At the end of each drone arm one part joins tube, motor and controller box. Datum: x outward from the motor's upright axis, z up from the tube's axis.

- Tube: 22 mm outside, 1.5 mm wall, ending at x = -32.5, with a 3.1 mm hole in its top at x = -42 for location.
- A half clamp holds it from below, x = -52 to -32. Its M3 screws at (-47.5, ±14) and (-36.5, ±14) reach z = 10.
- Motor: 60 mm base with four air vents, at 0°, 90°, 180° and 270°. M4 threads 5.5 mm deep, 21 mm square; some motors use 34 mm.
- Controller box, 36 mm wide: top face at z = 24, x = -31 to 58. M3 screws at (-27.5, ±13.5) and (38, ±13.5) reach z = 28.
- Three 3.5 mm leads run inboard from the box, under a plug held by M3 screws at (-42, ±14).
- Lift 100 N, torque 3.1 N m.
- 1,800 a year.

One rigid piece keeps the motor square to the tube, so the mount is milled from 6061 in two set-ups, above and below. A 5 mm deck carries the motor. A saddle 20 mm long drops from it to 0.5 mm above the tube's axis, which leaves the clamp room to tighten.

A slot 13 mm wide takes the three leads under the plug. Its floor lies 4.5 mm above the tube and holds a 3 mm pin that enters the tube's wall but not its bore. The slot and the box's screw holes leave about 19 mm of deck at x = -27.5. There, 100 N gives 2.75 N m and 35 MPa.

Motor screws sit in counterbores 2.3 mm deep, so the box lies flat against the deck. Vents match three of the motor's four; the box covers the outboard one. The inboard quarter stays solid to carry the lift. The 34 mm holes have the same counterbores from below, 8.5 mm wide and 2.3 mm deep, because in plain holes even a low M4 button head would stand 2.2 mm into the box. So the mount takes both patterns. The outer counterbores leave walls of 0.7 mm to the deck's edge and to the 21 mm counterbores; the screws pull on the 2.7 mm of deck above their heads, not on these walls.

The model, in CadQuery:

```python
"""Motor mount."""

import math
import cadquery as cq

TUBE_D = 22
TUBE_BORE = 19
CLEAR = {2: 2.4, 3: 3.4, 4: 4.5}
TAP_DRILL = {2: 1.6, 3: 2.5, 4: 3.3}
PITCH = {2: 0.4, 3: 0.5, 4: 0.7, 6: 1}
CLAMP_GAP = 1
CLAMP_SPAN = 28
TIP_L, TIP_PITCH, TIP_THREAD = 20, 11, 11
PIN_SEAT = 2.98
TIP_PIN_L = 6
DECK_Z, DECK_T, DECK_D, DECK_NOSE, DECK_W = 24, 5, 58, 45, 36
HOUSING_X = (-31, 58)
MOUNT_CLAMP_AT = HOUSING_X[0] - 1 - TIP_L / 2
MOTOR_PATTERNS = (21, 34)  # M4 motor seats, 21 x 21 and 34 x 34
MOTOR_SEAT_D, MOTOR_SEAT_DEPTH, DECK_HOLE_D = 8.5, 2.3, 14
DECK_VENT_D, DECK_SPOKE, DECK_VENT_R = (22, 53), 11, 3.1
LEAD_SLOT_X, LEAD_SLOT_W, LEAD_FLOOR = (-60, -24.5), 13, TUBE_BORE / 2 + TIP_PIN_L
POST_X = (-27.5, 38)
POST_Y = 13.5
PLUG_THREAD = 7
DECK_TOP = DECK_Z + DECK_T


def square(x, y=None, at=(0, 0)):
    """The four corners of a hole pattern."""
    return [(at[0] + i * x / 2, at[1] + j * (y or x) / 2) for i, j in ((1, 1), (-1, 1), (-1, -1), (1, -1))]


def both_sides(half):
    """A whole outline from its left half."""
    return half + [(x, -y) for x, y in reversed(half)]


def tapped(size, depth):
    """A blind tapped hole from z = 0 downward: the thread, and the drill's run beyond it."""
    drill, end = TAP_DRILL[size] / 2, depth + 3 * PITCH[size]
    return (
        cq.Workplane("XZ")
        .polyline([(0, 0), (size / 2, 0), (size / 2, -depth), (drill, -depth), (drill, -end), (0, -end - drill * math.tan(math.radians(20)))])
        .close()
        .revolve(360, (0, 0, 0), (0, 1, 0))
    )


def housing_screws():
    """Where cover and housing hang from the deck."""
    return both_sides([(x, POST_Y) for x in POST_X])


def mount_screws():
    return square(TIP_PITCH, CLAMP_SPAN, (MOUNT_CLAMP_AT, 0))


def plug_screws():
    return both_sides([(MOUNT_CLAMP_AT, CLAMP_SPAN / 2)])


def motor_holes(pattern):
    return square(pattern)


def deck():
    root = MOUNT_CLAMP_AT - TIP_L / 2
    disc = cq.Workplane("XY", origin=(0, 0, DECK_Z)).circle(DECK_D / 2).extrude(DECK_T)
    return (
        cq.Workplane("XY", origin=(0, 0, DECK_Z))
        .polyline(both_sides([(DECK_NOSE + 6, 6), (DECK_NOSE - 3, DECK_W / 2), (root, DECK_W / 2)]))
        .close()
        .extrude(DECK_T)
        .edges("|Z")
        .fillet(2)
        .union(disc)
        .edges("|Z")
        .filter(lambda e: abs(math.hypot(e.Center().x, e.Center().y) - DECK_D / 2) < 0.01 and abs(e.Center().y) > 1)
        .fillet(8)
    )


def lead_slot():
    return (
        cq.Workplane("XY", origin=(sum(LEAD_SLOT_X) / 2, 0, LEAD_FLOOR))
        .slot2D(LEAD_SLOT_X[1] - LEAD_SLOT_X[0], LEAD_SLOT_W)
        .extrude(DECK_TOP)
    )


def deck_vents():
    """They lie under three of the motor's four vents; the fourth quarter carries the motor to the saddle."""
    return (
        spoked(*DECK_VENT_D, 4, DECK_SPOKE, DECK_VENT_R)
        .rotate((0, 0, 0), (0, 0, 1), 45)
        .solids()
        .filter(lambda s: s.Center().x > -1)
    )


def spoked(bore, rim, count, width, radius):
    """The windows between the spokes of a wheel."""
    windows = cq.Workplane("XY").circle(rim / 2).circle(bore / 2).extrude(DECK_TOP)
    spoke = cq.Workplane("XY").box(rim, width, DECK_TOP, centered=(False, True, False))
    for i in range(count):
        windows = windows.cut(spoke.rotate((0, 0, 0), (0, 0, 1), i * 360 / count))
    return windows.edges("|Z").fillet(radius)


saddle = (
    cq.Workplane("XY", origin=(MOUNT_CLAMP_AT, 0, CLAMP_GAP / 2))
    .box(TIP_L, DECK_W, DECK_Z - CLAMP_GAP / 2, centered=(True, True, False))
    .edges("|Z")
    .fillet(2)
)
tube = cq.Workplane("YZ", origin=(MOUNT_CLAMP_AT, 0, 0)).circle(TUBE_D / 2).extrude(TIP_L / 2, both=True)

mount = deck().union(saddle).cut(tube).cut(lead_slot()).cut(deck_vents())
mount = (
    mount.copyWorkplane(cq.Workplane("XY", origin=(0, 0, DECK_TOP)))
    .pushPoints([(MOUNT_CLAMP_AT, 0)])
    .hole(PIN_SEAT)
    .pushPoints(housing_screws())
    .hole(3)
    .pushPoints([(0, 0)])
    .hole(DECK_HOLE_D)
)
for x, y in plug_screws():
    mount = mount.cut(tapped(3, PLUG_THREAD).translate((x, y, DECK_TOP)))
for x, y in mount_screws():
    mount = mount.cut(tapped(3, TIP_THREAD).rotate((0, 0, 0), (1, 0, 0), 180).translate((x, y, CLAMP_GAP / 2)))
mount = (
    mount.copyWorkplane(cq.Workplane(cq.Plane(origin=(0, 0, DECK_Z), xDir=(1, 0, 0), normal=(0, 0, -1))))
    .pushPoints([p for pattern in MOTOR_PATTERNS for p in motor_holes(pattern)])
    .cboreHole(CLEAR[4], MOTOR_SEAT_D, MOTOR_SEAT_DEPTH, DECK_T)
)

result = mount
```
